Sealed body between the tracks of an outdoor robot; 150 a year. Datum: floor under front axle; x left, y rearward, z up, mm.

- Axles: y 0/456, z 82. Four bearing cartridges, flange faces at x ±104: pilot 30, O-ring 30×1, M4 at y±21, z±8.
- Battery pods: M4 at y 140/316, z 45/85. Cable glands M12: y 350, z 70.
- Two covers on 2 mm foam, squeezed to 1.3, meet over a 20×8 beam at y 70. Screws at x ±97: M4 at y −40/64.5; M3 at 75.5/140/228/316/385/485. Dowels 4 mm: y −48.
- Boards (M3, z 31.5): 58×56 at (±42, 106/356); 122×62 at (0, 196); 92×50 at (0, 278).
- Motor feet, M4 from below: (±71.5, 416±14.5) at z 24; (66.5/75, 32±14.5) at z 31.5. Their 3 mm dowels, also from below: (±71.5, 416±4); (66.5, 32±4).
- Flipper encoder, inside the right wall: M3 at y ±21, z 82.
- On the round nose, angles from straight ahead of the front axle: nose guards, M3 at x ±98, 8° up and 14° down; leak test port, M4 at x −21, 10° down.
- Brake resistor on the floor: M3 at (−10.7, 405.2), (10.7, 444.8).
- Track cleats reach 82 from the axles.
- IP67; 124 N peak pull per track.

The hull must hold bearings, motors and boards in line and keep water out. I mill it from one block of 6061: there are no seams to leak, and 150 a year does not pay for a casting tool.

Both ends are rounded at 60 mm about the axles. The cleats reach 82 mm, so the tracks meet an edge 22 mm before the hull does, and the belly clears the ground by the same amount.

Belly and side walls are 2 mm thick. The walls grow to 10.5 mm only where screws and cartridges need them, and pockets from outside lighten these thick parts. The threads for pods and cartridges are 7 mm deep and blind, so they need no seals. Screws that pass through the floor sit on bonded seals, and so does the screw that closes the leak test port. The motor feet's six dowels pass through the floor too, and retaining compound seals them. The flipper encoder's two threads pass through the right wall outside the cartridge's O-ring, so their screws must go in with thread lock, which seals them.

Away from the beam, stops 1.3 mm high stand round the cover screws and set the foam's squeeze at 35%, however hard the screws are tightened. Inside, the floor follows each round end at the same 2 mm and then runs up straight, so that it can be milled from above.

CAD program (build123d, mm):

```python
"""Hull."""

import math
from functools import cache
from itertools import pairwise
from build123d import *

AXLE_Z, WHEELBASE = 82, 456
HULL_X, NOSE_R, HULL_TOP = 104, 60, 101
GASKET_SQUEEZED = 1.3
STOP_D = 7
BASE_DOWEL_Y = -48
WALL_X, BOSS_X, FLOOR_Z, CAVITY_R, HOLLOW_ARC, HOLLOW_R = 102, 93.5, 24, 8.5, 67, 10
TERRACES = ((63, 54.5), (56, 51), (50, 47.5), (45, 44), (40, 39.5), (36, 34.5), (33, 30), (30, 24.5), (27, 17), (25, 8), (FLOOR_Z, 0))  # floor height, reach beyond the axles
COVER_SCREW_X = 97
SEAM_Y = 70
BEAM_WIDE = 20
BEAM_THICK = 8
BASE_SCREW_Y = (-40, SEAM_Y - 5.5)
DECK_SCREW_Y = (SEAM_Y + 5.5, 140, 228, 316, 385, 485)
CARTRIDGE_HOLES = [(y, z) for y in (-21, 21) for z in (-8, 8)]
CARTRIDGE_PILOT = 30
CARTRIDGE_SEAL, RELIEF_DEEP, WALL_THREAD = (33, 0.8), 8, 7  # seat of an O-ring 30 x 1; the threads for cartridges and pods are blind
GUARD_X = 98
GUARD_SCREWS = (-14, 8)
TEST_PORT_X, TEST_PORT_ANGLE = -21, -10
GLAND_Y, GLAND_Z = 350, 70
POD_Y = WHEELBASE / 2
POD_SCREWS = [(y, z) for y in (-88, 88) for z in (45, 85)]
MODULE = 1
PINION_TEETH = 20
GEAR_TEETH = 60
PINION_WIDE = 10
MOTOR_BACK = 32
MOUNT_THICK = 5.5
MOUNT_FOOT = 8
MOUNT_R = 18.5
MOUNT_SCREWS = 14.5
MOUNT_DOWELS = 4
TRACK_GEAR_X = 76
CLUTCH_GEAR_X = 68.5
BOARD_Z = 31.5
DRIVE_HOLES = (58, 56)
DRIVE_BOARDS = ((42, 356), (-42, 356), (42, 106), (-42, 106))
POWER_HOLES = (122, 62)
POWER_AT = (0, 196)
COMPUTER_HOLES = (92, 50)
COMPUTER_AT = (0, 278)
RESISTOR_AT = (0, 425)
RESISTOR_HOLES = ((-10.7, -19.8), (10.7, 19.8))
PITCH = {2: 0.4, 2.5: 0.45, 3: 0.5, 4: 0.7, 5: 0.8, 6: 1}  # ISO coarse threads
CLEAR = {2: 2.4, 2.5: 2.9, 3: 3.4, 4: 4.5, 5: 5.5, 6: 6.6}  # ISO 273 medium
COVER_Z = HULL_TOP + GASKET_SQUEEZED
PINION_Z = MOUNT_THICK + 0.5  # from a gearhead's face
BRIDGE_Z = PINION_Z + PINION_WIDE + 0.5
TRACK_MOTOR_X, TRACK_MOTOR_Y, FLIPPER_MOTOR_X = TRACK_GEAR_X - PINION_Z, WHEELBASE - MODULE * (GEAR_TEETH + PINION_TEETH) / 2, CLUTCH_GEAR_X - PINION_Z


def polar(r, angle):
    return r * math.cos(math.radians(angle)), r * math.sin(math.radians(angle))


def corners(size, at=(0, 0)):
    return [(at[0] + a * size[0] / 2, at[1] + b * size[1] / 2) for a in (-1, 1) for b in (-1, 1)]


def enclosed(edges):
    with BuildSketch(mode=Mode.PRIVATE) as face:
        add(Face(Wire(edges)))
    return face.sketch


def outline(*points):
    """A face through corners: (x, y) is sharp, (x, y, r) rounded, (x, y, -c) chamfered."""
    ends, edges = [], []
    for before, here, after in zip(points[-1:] + points[:-1], points, points[1:] + points[:1]):
        p, r = Vector(here[:2]), here[2] if len(here) > 2 else 0
        u, v = (Vector(before[:2]) - p).normalized(), (Vector(after[:2]) - p).normalized()
        half = math.radians(u.get_angle(v)) / 2
        back = r / math.tan(half) if r > 0 else -r
        ends.append((p + u * back, p + (u + v).normalized() * (r / math.sin(half) - r) if r > 0 else None, p + v * back))
    for (start, crown, end), following in zip(ends, ends[1:] + ends[:1]):
        if crown is not None:
            edges.append(Edge.make_three_point_arc(start, crown, end))
        elif (end - start).length > 1e-6:
            edges.append(Edge.make_line(start, end))
        if (following[0] - end).length > 1e-6:
            edges.append(Edge.make_line(end, following[0]))
    return enclosed(edges)


def rect(x0, x1, y0, y1, r=0):
    return outline((x0, y0, r), (x1, y0, r), (x1, y1, r), (x0, y1, r))


def circles(points, d):
    with BuildSketch(mode=Mode.PRIVATE) as face:
        with Locations(*points):
            Circle(d / 2)
    return face.sketch


def wrapped(*rounds):
    """The face that a string encloses when it is drawn anticlockwise round circles (x, y, r)."""
    ways = []
    for (x0, y0, r0), (x1, y1, r1) in zip(rounds, rounds[1:] + rounds[:1]):
        ways.append(math.degrees(math.atan2(y1 - y0, x1 - x0) - math.acos((r0 - r1) / math.hypot(x1 - x0, y1 - y0))))
    on = lambda circle, angle: Vector(circle[:2]) + Vector(polar(circle[2], angle))
    edges = []
    for k, circle in enumerate(rounds):
        edges.append(Edge.make_three_point_arc(on(circle, ways[k - 1]), on(circle, ways[k - 1] + (ways[k] - ways[k - 1]) % 360 / 2), on(circle, ways[k])))
        edges.append(Edge.make_line(on(circle, ways[k]), on(rounds[(k + 1) % len(rounds)], ways[k])))
    return enclosed(edges)


def channel(start, end, wide):
    return wrapped((*start, wide / 2), (*end, wide / 2))


def pad(face, z0, z1, on=Plane.XY, mode=Mode.ADD):
    extrude(on.offset(min(z0, z1)) * face, abs(z1 - z0), dir=on.z_dir, mode=mode)


def pocket(face, z0, z1, on=Plane.XY):
    pad(face, z0, z1, on, Mode.SUBTRACT)


def holes(points, d, z0, z1, on=Plane.XY):
    pocket(circles(points, d), z0, z1, on)


def tapped(points, d, z0, depth, on=Plane.XY):
    """Blind threads from z0 to z0 + depth, with the tap drill two pitches deeper."""
    holes(points, d, z0, z0 + depth, on)
    holes(points, d - PITCH[d], z0, z0 + depth + math.copysign(2 * PITCH[d], depth), on)


def on_nose(x, angle, r=NOSE_R):
    """A frame on the hull's round nose, z outward; the angle is counted up from straight ahead."""
    out = Vector(0, *polar(1, 180 - angle))
    return Plane(Vector(x, 0, AXLE_Z) + out * r, x_dir=(1, 0, 0), z_dir=out)


def hull_bays():
    """Where the side walls are thin; between the bays stand the columns that take screws."""
    columns = [(SEAM_Y - 12, SEAM_Y + 12), *((y - 4, y + 4) for y in DECK_SCREW_Y[1:-1])]
    return [(a[1], b[0]) for a, b in pairwise([(0, 26), *columns, (WHEELBASE - 26, 0)])]


def hull_reliefs():
    """Pockets in the outside of the thick parts of the side walls, behind wheels and pods."""
    corner = lambda *far: ((18.5, -22, 4.2), (29, -12, 4.2), *far, (48.5, -30.5, 30), (34, -46.5, 30), (18.5, -54.5, 4.2))
    nose = outline(*((-y, AXLE_Z + z, r) for y, z, r in reversed(corner((29, 4, 4.2), (48.5, 4, 4.2)))))
    tail = outline(*((WHEELBASE + y, AXLE_Z + z, r) for y, z, r in corner((29, 9, 4.2), (56.5, 9, 4.2), (56, -13, 30))))
    return [nose, rect(SEAM_Y - 11, SEAM_Y + 11, FLOOR_Z + 3, 77, CAVITY_R), tail]


def both_sides(ys):
    return [(side * COVER_SCREW_X, y) for side in (1, -1) for y in ys]


def floor_bosses():
    return [*(p for at in DRIVE_BOARDS for p in corners(DRIVE_HOLES, at)), *corners(POWER_HOLES, POWER_AT), *corners(COMPUTER_HOLES, COMPUTER_AT)]


def hull_stops():
    return both_sides(BASE_SCREW_Y[:1] + DECK_SCREW_Y[1:])


def under_track_mount(side, spread):
    return [(side * (TRACK_MOTOR_X + MOUNT_THICK - MOUNT_FOOT / 2), TRACK_MOTOR_Y + way * spread) for way in (-1, 1)]


def under_flipper_mount(spread, rows=(MOUNT_FOOT / 2, BRIDGE_Z - MOUNT_FOOT / 2)):
    return [(FLIPPER_MOTOR_X + row, MOTOR_BACK + way * spread) for row in rows for way in (-1, 1)]


def flipper_dowels():
    return under_flipper_mount(MOUNT_DOWELS, [MOUNT_FOOT / 2])


def resistor_screws():
    return [(RESISTOR_AT[0] + x, RESISTOR_AT[1] + y) for x, y in RESISTOR_HOLES]


@cache
def make_hull():
    bottom, beam_z = AXLE_Z - NOSE_R, HULL_TOP - BEAM_THICK
    axles = [(0, AXLE_Z), (WHEELBASE, AXLE_Z)]
    with BuildPart() as hull:
        with BuildSketch(Plane.YZ):
            with Locations((WHEELBASE / 2, AXLE_Z)):
                SlotCenterToCenter(WHEELBASE, 2 * NOSE_R)
        extrude(amount=HULL_X, both=True)
        split(bisect_by=Plane.XY.offset(HULL_TOP), keep=Keep.BOTTOM)
        for floor, reach in TERRACES:
            pocket(rect(-BOSS_X, BOSS_X, -reach, WHEELBASE + reach, CAVITY_R), floor, HULL_TOP)
        pocket(Sketch([rect(-WALL_X, WALL_X, *bay, CAVITY_R).face() for bay in hull_bays()]), FLOOR_Z, HULL_TOP)
        pocket(Sketch([rect(-WALL_X, WALL_X, y - 16, y + 16, CAVITY_R).face() for y, _ in axles]), TERRACES[-3][0], HULL_TOP)
        near, far, tie = MOTOR_BACK - MOUNT_R - 3.5, MOTOR_BACK + MOUNT_R + 3.5, HULL_X - 1  # a pad ties the flipper motor's mount to the side wall
        pad(outline((BOSS_X - 9, -17), (tie, -17), (tie, 0), (BOSS_X, 0), (BOSS_X, -16, CAVITY_R), (BOSS_X - 9, -16)), TERRACES[-3][0], TERRACES[-4][0])
        pad(rect(BOSS_X, tie, -17, 0), TERRACES[-3][0], BOARD_Z)
        for y, turn in ((0, 0), (WHEELBASE, 180)):
            hollow = lambda top: Plane.XZ * outline((-BOSS_X, top), (-BOSS_X, FLOOR_Z - AXLE_Z, HOLLOW_R), (BOSS_X, FLOOR_Z - AXLE_Z, HOLLOW_R), (BOSS_X, top))
            end, centre = Pos(0, y, AXLE_Z) * Rot(0, 0, turn), FLOOR_Z + HOLLOW_R - AXLE_Z
            revolve(end * hollow(0), Axis(end.position, -Plane(end).x_dir), HOLLOW_ARC, mode=Mode.SUBTRACT)
            last = end * Rot(-HOLLOW_ARC, 0, 0)  # the hollow runs out upright, in the radius of its corners
            revolve(last * hollow(centre), Axis((last * Pos(0, 0, centre)).position, -Plane(end).x_dir), 90 - HOLLOW_ARC, mode=Mode.SUBTRACT)
        pocket(rect(-WALL_X, WALL_X, SEAM_Y - BEAM_WIDE / 2 - 0.1, SEAM_Y + BEAM_WIDE / 2 + 0.1, 3.2), beam_z, HULL_TOP)
        pad(outline((FLIPPER_MOTOR_X - 4, near, 4), (BOSS_X, near, CAVITY_R), (BOSS_X, 0), (tie, 0), (tie, far + 10), (BOSS_X, far + 10), (BOSS_X, far, CAVITY_R), (FLIPPER_MOTOR_X - 4, far, 4)), FLOOR_Z, BOARD_Z)
        pad(rect(76, BOSS_X, 0, near) - wrapped((70, 3.3, 3.3), (85.6, 3.3, 3.3), (80, near - 3.3, 3.3), (70, near - 3.3, 3.3)), FLOOR_Z, TERRACES[-2][0])
        pad(circles(hull_stops(), STOP_D), HULL_TOP, COVER_Z)
        pad(circles(floor_bosses(), 8), FLOOR_Z, BOARD_Z)
        tapped(floor_bosses(), 3, BOARD_Z, -6)
        tapped(both_sides(BASE_SCREW_Y[:1]), 4, COVER_Z, -11)
        holes(both_sides([BASE_DOWEL_Y]), 3.98, HULL_TOP - 4, HULL_TOP)
        holes(both_sides([BASE_DOWEL_Y]), 3.8, HULL_TOP - 5, HULL_TOP)
        tapped(both_sides(BASE_SCREW_Y[1:]), 4, beam_z, -11)
        tapped(both_sides(DECK_SCREW_Y[:1]), 3, beam_z, -8)
        tapped(both_sides(DECK_SCREW_Y[1:]), 3, COVER_Z, -7)
        holes(under_flipper_mount(MOUNT_SCREWS), CLEAR[4], bottom, BOARD_Z)
        holes(flipper_dowels(), 3.02, bottom, BOARD_Z)
        holes(resistor_screws(), CLEAR[3], bottom, FLOOR_Z)
        for side in (1, -1):
            wall = (side * (BOSS_X - 1), side * HULL_X, Plane.YZ)
            holes(under_track_mount(side, MOUNT_SCREWS), CLEAR[4], bottom, FLOOR_Z)
            holes(under_track_mount(side, MOUNT_DOWELS), 3.02, bottom, FLOOR_Z)
            holes(axles, CARTRIDGE_PILOT, *wall)
            holes(axles, CARTRIDGE_SEAL[0], side * HULL_X, side * (HULL_X - CARTRIDGE_SEAL[1]), Plane.YZ)
            for relief in hull_reliefs():
                pocket(relief, side * HULL_X, side * (HULL_X - RELIEF_DEEP), Plane.YZ)
            for y in DECK_SCREW_Y[2:5:2]:
                pocket(channel((y, FLOOR_Z + 7), (y, HULL_TOP - 16), 8.4), side * HULL_X, side * (HULL_X - RELIEF_DEEP / 2), Plane.YZ)
            tapped([(y + a, z + b) for y, z in axles for a, b in CARTRIDGE_HOLES] + [(POD_Y + y, z) for y, z in POD_SCREWS], 4, side * HULL_X, -side * WALL_THREAD, Plane.YZ)
            holes([(GLAND_Y, GLAND_Z)], 12.2, *wall)
            for angle in GUARD_SCREWS:
                tapped([(0, 0)], 3, 0, -6, on_nose(side * GUARD_X, angle))
        holes([(y, AXLE_Z) for y, _ in CARTRIDGE_HOLES[::2]], 3, 1 - BOSS_X, -HULL_X, Plane.YZ)  # flipper encoder
        holes([(0, 0)], 4, 0, -9, on_nose(TEST_PORT_X, TEST_PORT_ANGLE))  # leak test port
    return hull.part


result = make_hull()
```
